Please draw the link between a crank and a rocker that swings a needle, 93 strokes a minute. The two pins are 342 mm apart. On each sits a bought rod end with a female M6 thread, 14 mm deep, whose mouth is 30 mm from the pin's centre. One is right-hand, the other left-hand. A 3 mm thin nut locks each.

Fitters must be able to trim the length by a few millimetres with both pins in place, since that sets how deep the needle dives.

A limiter slips at 15 N m on the 40 mm crank. Taken 22° from the dead point, that is 15 / (0.040 × sin 22°) = 1,000 N, push or pull. The link works inside a closed column, with some damp. We build 300 a year.

Trimming with both pins in place means turning the link itself, so it is hexagon bar with a right-hand thread at one end and a left-hand one at the other. One turn changes the length by 2 mm. The flats are 9.53 mm apart and take a 3/8 inch spanner anywhere along the bar.

The bar is 302 mm long and enters each rod end by 10 mm. Each thread is 18 mm long, relief included, which leaves room for the locking nut and some trim.

Pushed with 1,000 N, a 342 mm hexagon of this size buckles only at about 8.8 kN. The weakest section is the 4.4 mm relief behind each thread: 1,000 / 15.2 = 66 MPa.

Free-cutting steel suits the work, which is two turned ends on drawn bar. Zinc plating keeps off the damp.

CAD program (CadQuery, mm):

```python
"""Needle rod. Hexagon bar with a right-hand M6 thread at Z = 0 and a left-hand one at the far end."""

from math import sqrt
import cadquery as cq

T10 = 9.53
RELIEFS = {6: (0.8, 2.5)}  # at the end of a thread: depth as DIN 76, width
ROD_END_L = 30
ROD_ENGAGED = 10
LONG_ROD_L = 342
ROD_THREAD_L, NEEDLE_ROD_L = ROD_ENGAGED + 8, LONG_ROD_L - 2 * (ROD_END_L - ROD_ENGAGED)

d = 6
depth, width = RELIEFS[d]
core = d / 2 - depth

# a lead-in where a thread is free, a relief where it meets a shoulder
shaft = (
    cq.Workplane("XZ")
    .polyline([
        (0, 0),
        (core, 0),
        (d / 2, depth),
        (d / 2, ROD_THREAD_L - width),
        (core, ROD_THREAD_L - width),
        (core, NEEDLE_ROD_L - ROD_THREAD_L + width),
        (d / 2, NEEDLE_ROD_L - ROD_THREAD_L + width),
        (d / 2, NEEDLE_ROD_L - depth),
        (core, NEEDLE_ROD_L),
        (0, NEEDLE_ROD_L),
    ])
    .close()
    .revolve(360, (0, 0), (0, 1))
)

hexagon = (
    cq.Workplane("XY", origin=(0, 0, ROD_THREAD_L))
    .polygon(6, 2 * T10 / sqrt(3))
    .extrude(NEEDLE_ROD_L - 2 * ROD_THREAD_L)
)

result = shaft.union(hexagon)
```
